In each motor nacelle of a survey aircraft the speed controller rides on a small shelf that slides in from the front. Something must catch and hold the shelf's rear end. Please design it.

It spans two upright cheeks whose inner faces are 38 mm apart. Each cheek is 3 mm thick and has a slot 2.2 mm long fore and aft and 5.2 mm high, centred on the shelf's mid-plane. The shelf is 2 mm thick and ends in a tongue 24 mm wide and 5 mm long. The wing's skin lies 9 mm below the shelf's mid-plane. The controller's leads, up to 4 mm thick, run aft over the top; their centres start 6 mm above that plane and rise from there. Shelf and controller press on it with about 7 N in a hard landing. Cooling air passes through. 120 a year.

The shelf slides in from the front, so its rear end gets a slot and no screw. The bridge is a flat strip of 2 mm birch plywood, laser-cut, with a slot of 24.2 x 2.2 mm: the tongue slides in with 0.1 mm of play each side and is held up, down and sideways.

The strip is 11 mm high but not centred on the slot. Above it only 2.9 mm is left, so that the controller's leads just pass over the top. Below there is 5.9 mm, which carries the landing load; that still leaves 2 mm to the wing's skin, and air flows over and under.

Tabs 5 mm high go right through both cheeks and are bonded, so the bridge also ties the cheeks together at the back. It is painted, as the nacelle's inside is exposed to damp cooling air.

CAD program (CadQuery, mm):

```python
"""Shelf bridge, drawn flat: x across the nacelle, y up, z through its thickness. The shelf's mid-plane is at y = 39."""

import cadquery as cq

PLY = 3
THIN = 2
PLAY = 0.1  # each side of a tab in its slot
CHEEK_X = 19
ESC_Z = 38
SHELF_TONGUE = 12

z = ESC_Z + THIN / 2
bridge = (
    cq.Workplane("XY", origin=(0, z, 0))
    .moveTo(0, (4 - 7) / 2)
    .rect(2 * CHEEK_X, 7 + 4)
    .extrude(THIN)
    .moveTo(0, 0)
    .rect(2 * (CHEEK_X + PLY), 5)
    .extrude(THIN)
    .moveTo(0, 0)
    .rect(2 * (SHELF_TONGUE + PLAY), THIN + 2 * PLAY)
    .cutThruAll()
)

result = bridge
```
